Please design the sheet for the middle 41 mm of a stator stack, for a servo motor with twelve coils and ten poles.
- Rotor: 72.6 mm outside, 0.9 T in the gap, up to 3,000 rpm.
- Coils: one on each tooth, 38 turns of 1 mm wire, wound in place by a needle 2.2 mm wide that enters from the bore.
- Housing: aluminium, bored 122; it must still grip the stack at 130 °C.
- A 4 mm pin comes down parallel to the vertical, 7.5 to one side of it, and ends 58.5 above the axis. It must stop the stack from turning. On the same side, 3.25 out, an M4 screw's tip reaches down to 60.6.
- One tooth's centre line lies 7.3° from the vertical, towards the pin.

Eddy losses matter: there is no fan. We use 2.46 million sheets a year.

Ten poles at 3,000 rpm give the field 250 cycles a second. M400-50A at 0.5 mm is a fair balance of loss against strip cost, and at these numbers a progressive die stamps it from strip that is already insulated.

The bore is 74 mm, a gap of 0.7. A tooth gathers 2 × 0.9 × 36.5/5 × sin 75° = 12.7 T mm, so 13 mm of width keeps it near 1 T. Half of that turns each way into the yoke, which is 6.6 mm deep over a slot's middle, 6.1 at its corners, and also near 1 T. That leaves some room for the coils' own field at peak torque.

The slot's mouth is 3 mm, enough for the needle. The outside is 122.18: the 0.18 mm of interference lasts to about 150 °C.

The pin's notch is 4.2 wide and lies over a tooth, where the flux parts to both sides and the cut matters least. A shallower step beside it, down to 60.1, clears the screw's tip. The step reaches over one slot's corner and leaves 5.3 mm of yoke there, which carries 6.35 / 5.3 = 1.2 T: more than elsewhere, but still short of the steel's knee near 1.5 T.

The model, in FreeCAD:

```python
"""Stator lamination, round the motor's axis.

A slot lies on x. The motor's vertical is 7.7 degrees from y, towards -x, and the pin and the screw lie on that side of it.
"""

import math
import FreeCAD as App
import Part
from FreeCAD import Vector

FLANGE = 130
REAR_BORE = 122
SHEET_T = 0.5
TEETH, STATOR_BORE, TOOTH_W = 12, 74, 13
SLOT_MOUTH, SHOE_TIP, SHOE_ROOT, SLOT_FLOOR, SLOT_R = 3, 38.2, 39.8, 54.5, 0.6  # from the axis, along the slot
STATOR_GRIP = 0.18  # shrunk into the housing at 200 C; the aluminium keeps its grip up to 150 C
PIN_AT, PIN_D, PIN_L, PIN_SINK, PIN_PLAY = (7.5, 69), 4, 6, 0.5, 0.2  # spring pin over a tooth: distance out from the vertical, place along the motor; it keys the stack to the housing
EARTH_RELIEF = (1, 60.1)  # a step beside the pin's notch clears the M4 earth screw's tip: where it starts, out from the vertical, and its floor
LINER_T = 0.25
WIRE_D = 1
COIL_R = 53.6
COIL_HALF_W = TOOTH_W / 2 + LINER_T + WIRE_D / 2
STATOR_TURN = -math.degrees(math.atan2(COIL_HALF_W, COIL_R))  # the sheet's turn in the motor, which puts one tooth 7.3 degrees from the vertical


def mirrored(half):
    """An outline from its half at y > 0."""
    return [*half, *[(x, -y, *rest) for x, y, *rest in reversed(half)]]


def outline(corners):
    """A face through corners (x, y), or (x, y, radius)."""
    points, ends = [Vector(x, y, 0) for x, y, *_ in corners], []
    for k, (corner, (_, _, *rest)) in enumerate(zip(points, corners)):
        radius = sum(rest)
        come = (corner - points[k - 1]).normalize()
        go = (points[(k + 1) % len(points)] - corner).normalize()
        half = come.getAngle(go) / 2
        back = radius * math.tan(half)
        middle = corner + (go - come).normalize() * (radius / math.cos(half) - radius)
        ends.append((corner - come * back, middle, corner + go * back))
    edges = []
    for k, (start, middle, end) in enumerate(ends):
        if (start - ends[k - 1][2]).Length > 1e-6:
            edges.append(Part.LineSegment(ends[k - 1][2], start).toShape())
        if (end - start).Length > 1e-6:
            edges.append(Part.Arc(start, middle, end).toShape())
    return Part.Face(Part.Wire(edges))


def slot_side(along):
    """Half the slot's width at that distance from the axis."""
    half = math.pi / TEETH
    return along * math.tan(half) - TOOTH_W / 2 / math.cos(half)


def slot():
    """Corners of a slot."""
    mouth = SLOT_MOUTH / 2
    return mirrored([(STATOR_BORE / 2 - 2, mouth), (SHOE_TIP, mouth, 0.3), (SHOE_ROOT, slot_side(SHOE_ROOT), SLOT_R),
                     (SLOT_FLOOR, slot_side(SLOT_FLOOR), SLOT_R)])


def toothed(d, bore):
    ring = Part.makeCylinder(d / 2, SHEET_T).cut(Part.makeCylinder(bore / 2, SHEET_T))
    cutter = outline(slot()).extrude(Vector(0, 0, SHEET_T))
    for k in range(TEETH):
        ring = ring.cut(cutter.rotated(Vector(0, 0, 0), Vector(0, 0, 1), k * 360 / TEETH))
    return ring


def notch():
    """Corners of the keyway for the stator pin, and of the step beside it, with the motor's vertical on y."""
    near, far = (-PIN_AT[0] + side * (PIN_D + PIN_PLAY) / 2 for side in (1, -1))
    floor, top, (step, step_floor) = FLANGE / 2 - PIN_SINK - PIN_L - PIN_PLAY, REAR_BORE / 2 + 1, EARTH_RELIEF
    return [(far, top), (far, floor, 0.3), (near, floor, 0.3), (near, step_floor, 0.3), (-step, step_floor, 0.3), (-step, top)]


sheet = toothed(REAR_BORE + STATOR_GRIP, STATOR_BORE)
keyway = outline(notch()).extrude(Vector(0, 0, SHEET_T))
sheet = sheet.cut(keyway.rotated(Vector(0, 0, 0), Vector(0, 0, 1), -STATOR_TURN))

result = sheet.removeSplitter()
Part.show(result)
```
